- Joins a vertical slide to the carriage of a horizontal beam, so that the slide comes off as a unit from the front.
- Datum: centre of the carriage's face, x right, y up.
- Carriage: 88 x 64 mm, M5 threads 11 mm deep at (±34, ±27.5); for 4 mm dowels a round hole at (0, -27.5) and an upright slot at (0, 27.5), both 6.5 mm deep.
- Slide: profile 40 mm wide, from y = -81.5 to 120.5. Its back has slots at x = ±12 with M5 nuts 2.5 to 6.5 mm deep, and dowel holes at (0, ±27.5). A 44 mm wide saddle runs in front of it.
- Belt clamp screws in the carriage at (26, ±19.5) must be reached with a 3 mm key.
- Two tool leads are held in clips with M5 screws at (47, 36) and (47, -18).
- Load: up to 450 N vertically, 99 mm in front of the profile's back.
- 200 a year.

The two screw patterns must not block each other. The slide's screws enter from behind, so their heads have to miss the carriage. At y = ±39 an M5 head begins at 34.7 mm, past the carriage's edge at 32 mm. That makes the plate 90 mm high. The carriage's screws at x = ±34 stand clear of the saddle and are turned from the front. The width of 110 mm leaves 5.5 mm beside the clips' threads.

The plate is 8 mm 6061-T6, milled with all holes in the first set-up, and anodised. Counterbores leave 2.8 mm under the carriage screws' heads. At the carriage's face, 8 mm farther back, the load's moment is 450 x 107 = 48 N m; over 55 mm that is 880 N on a pair of screws, or 440 N each.

Two 4 mm dowels, 20 mm long, run through the plate and 6 mm into profile and carriage. Like the carriage, the plate has one round hole and, above it, one slot with 0.5 mm of room along it, so hole distances need not match exactly. Two 5 mm holes let the key through to the belt clamp.

CAD program (CadQuery, mm):

```python
"""Z adapter plate."""

import cadquery as cq

CLEAR = {3: 3.4, 4: 4.5, 5: 5.5, 8: 9}
COUNTERBORE = {3: 6, 4: 7.5, 5: 9.5}
LEAD_IN = 0.4
DOWEL_FLOAT, DOWEL_PLAY = 0.5, 0.03  # an ISO 2338 m6 dowel's room along its slot and across it
KEY_HOLE = 5  # lets a 3 mm key through
SLOT_OFF = 12  # the two slots in the slide's back lie this far from its middle
CAR_SCREWS = [(x, y) for x in (-34, 34) for y in (-27.5, 27.5)]
CAR_DOWELS = [(0, y) for _, y in CAR_SCREWS[:2]]
CAR_DOWEL_D = 4
CLAMP_X = 30
CLAMP_SCREW_Y = 19.5
TAKE_UP = 4
CLAMP_SCREWS = [(a * (CLAMP_X - TAKE_UP), b * CLAMP_SCREW_Y) for a in (-1, 1) for b in (-1, 1)]
KEY_HOLES = CLAMP_SCREWS[2:]  # through what the carriage bears, to the clamp that is slid to tension the belt
PLATE_L, PLATE_W, PLATE_T, PLATE_R, PLATE_SEAT = 110, 90, 8, 4, 2.8
PLATE_SCREWS = [(x, y) for x in (-SLOT_OFF, SLOT_OFF) for y in (-39, 39)]
PLATE_CLIPS = [(47, 36), (47, -18)]

plate = (
    cq.Workplane("XY")
    .box(PLATE_L, PLATE_W, PLATE_T, centered=(True, True, False))
    .edges("|Z")
    .fillet(PLATE_R)
    .faces(">Z")
    .workplane(origin=(0, 0, PLATE_T))
    .pushPoints(PLATE_SCREWS)
    .hole(CLEAR[5])
    .pushPoints(CAR_SCREWS)
    .cboreHole(CLEAR[5], COUNTERBORE[5], PLATE_T - PLATE_SEAT)
    .pushPoints(KEY_HOLES)
    .hole(KEY_HOLE)
    .pushPoints(PLATE_CLIPS)
    .hole(5)
)

# For a pair of dowels: a reamed hole places the piece, and a slot that points at the hole keeps it from turning.
hole, slot = CAR_DOWELS
slot_width = CAR_DOWEL_D + DOWEL_PLAY
plate = (
    plate.pushPoints([hole])
    .hole(CAR_DOWEL_D)
    .pushPoints([slot])
    .slot2D(DOWEL_FLOAT + slot_width, slot_width, 90)
    .cutThruAll()
)

# H7 bores with a lead-in.
result = (
    plate.faces("<Z or >Z")
    .edges(cq.selectors.BoxSelector((-5, -35, -1), (5, 35, PLATE_T + 1)))
    .chamfer(LEAD_IN)
)
```
